Three of these carry each elevon of a small aircraft on a 2 mm steel hinge wire. Take the wire as datum and measure forward from it.

A web 1.5 mm thick stands from 14.5 to 16 mm. Its slot is 3.7 mm wide and 5.6 mm high and takes the bracket beside a rib's 1.5 mm tab, and the web is slid on from behind after the brackets are in place. Ahead of it, each bracket lies flat against an ASA rib, which is solid as far as 43 mm.

The elevon's nose turns round the bracket, 25° up and 20° down. Its slot there is 5.4 mm high at the wire and widens forward, with a round pocket of 6.2 mm about the wire. The bracket beside the pushrod takes up to 60 N, fore and aft. Rain, -20 to 45 °C. Six per aircraft make 360 a year.

The piece is flat, so I cut it by laser from 2 mm aluminium 5052-H32 and anodise it against the rain. The wire's hole is drilled to 2.05 mm for a close running fit.

The eye is 5.4 mm across, so that it turns in the elevon's pocket and also passes the web's slot. Beside the hole 3.35 × 2 mm of metal is left, and 60 N gives 9 MPa there. The neck is 4 mm high, to stay clear of the elevon's slot at full throw.

Ahead of the web the bracket widens to 10 mm. That blade can't pass the 5.6 mm slot, so the bracket can't be pulled out backward even if its glue fails. The blade ends at 40 mm, on the solid part of the rib. Two 4 mm holes in it let the resin through as keys.

The model, in build123d:

```python
"""Hinge bracket."""

from build123d import *

RIB_T = 1.5
WEB_V = 14.5
BRACKET_T, BRACKET_NECK, BRACKET_EYE, WIRE_EYE = 2, 4, 5.4, 2.05

with BuildPart() as bracket:
    with BuildSketch():
        Circle(BRACKET_EYE / 2)
        Polygon((0, -BRACKET_NECK / 2), (WEB_V - 2, -BRACKET_NECK / 2), (WEB_V, -BRACKET_EYE / 2), (WEB_V + RIB_T, -BRACKET_EYE / 2), (WEB_V + RIB_T, -5), (40, -5),
                (40, 5), (WEB_V + RIB_T, 5), (WEB_V + RIB_T, BRACKET_EYE / 2), (WEB_V, BRACKET_EYE / 2), (WEB_V - 2, BRACKET_NECK / 2), (0, BRACKET_NECK / 2), align=None)
        Circle(WIRE_EYE / 2, mode=Mode.SUBTRACT)
        with Locations((23, 0), (33, 0)):
            Circle(2, mode=Mode.SUBTRACT)  # keys for the resin
    extrude(amount=BRACKET_T)

result = bracket.part
```
